A laser scanner has to sit level in front of a robot's instrument shelf, and it needs a support. The origin is the middle of the scanner's foot, with x forward and z up.

The scanner weighs 0.22 kg. Its foot is 60 x 60, with M3 threads at x ±20, y ±18. The shelf's front wall is an upright sheet whose face lies at x -49. It has 4.5 mm holes at y ±15, z -22 and -44. M4 screws go in there from the front and thread into a unit behind the wall, so a key must reach them. Below the foot there are 100 mm of free height.

Landings reach three times gravity, and the scanner's picture suffers if it nods while driving. Dust and dripping water. The robot is built twice a year, with one scanner on each.

A folded shelf in 3 mm 5052-H32 does this without welding: one blank, laser cut and bent. The top is 72 wide and reaches from the wall to x 42, so the whole foot rests on it. It has four 3.4 mm holes for the scanner.

A rear flange hangs 56 mm down the wall and takes the four M4 screws. The front stays open, so a key reaches them.

To stop the top nodding, both sides are folded down as well. They are 56 deep at the rear and taper to 17 at the front, with a triangular window in each for weight. They stop 7 mm short of the wall, which leaves the corners open for bending. So the moment crosses the rear bend alone, a strip 58 x 3. In a landing that is 6.5 N × 49 mm = 0.32 N m on 87 mm³, or about 4 MPa.

The model, in CadQuery:

```python
"""Scanner bracket."""

import cadquery as cq

CLEAR = {2.5: 2.9, 3: 3.4, 4: 4.5, 5: 5.5, 6: 6.6, 8: 9}  # ISO 273 clearance holes


def grid(xs, ys):
    return [(x, y) for x in xs for y in ys]


def both(size, middle=0):
    return middle - size, middle + size


SHELF_X = (-102, 128)
SHELF_T = 3
SCANNER, SCANNER_SCREWS = (180, 0, 356), grid(both(20), both(18))
BRACKET_FACE_SCREWS = grid(both(15), (312, 334))


def block(x0, x1, width, z0, z1):
    """A box from x0 to x1 and z0 to z1, centred on y."""
    return cq.Workplane("XY", origin=(x0, 0, z0)).box(x1 - x0, width, z1 - z0, centered=(False, True, False))


t, back, half = SHELF_T, SHELF_X[1] + SHELF_T - SCANNER[0], 36
side = back + 2 * t + 1

# Inner bend radii equal the thickness.
plate = (
    block(back, 42, 2 * (half - 2 * t - 1), -56, 0)
    .edges("|Y and <X and >Z").fillet(2 * t)
    .cut(block(back + t, 42, 2 * half, -56, -t).edges("|Y and <X and >Z").fillet(t))
)
channel = (
    block(side, 42, 2 * half, -56, 0)
    .edges("|X and >Z").fillet(2 * t)
    .cut(block(side, 42, 2 * (half - t), -56, -t).edges("|X and >Z").fillet(t))
)

slope = (
    cq.Workplane("XZ", origin=(0, half, 0))
    .polyline([(back + 16, -56), (42, -56), (42, -17)]).close()
    .extrude(2 * half)
)
window = (
    cq.Workplane("XZ", origin=(0, half, 0))
    .polyline([(back + 15, -17), (back + 15, -44), (14, -17)]).close()
    .extrude(2 * half)
    .edges("|Y").fillet(2)
)
scanner_holes = cq.Workplane("XY").pushPoints(SCANNER_SCREWS).circle(CLEAR[3] / 2).extrude(-t)
face_holes = (
    cq.Workplane("YZ", origin=(back, 0, 0))
    .pushPoints([(y, z - SCANNER[2]) for y, z in BRACKET_FACE_SCREWS])
    .circle(CLEAR[4] / 2)
    .extrude(t)
)

bracket = plate.union(channel).cut(slope).cut(window).cut(scanner_holes).cut(face_holes)

result = bracket
```
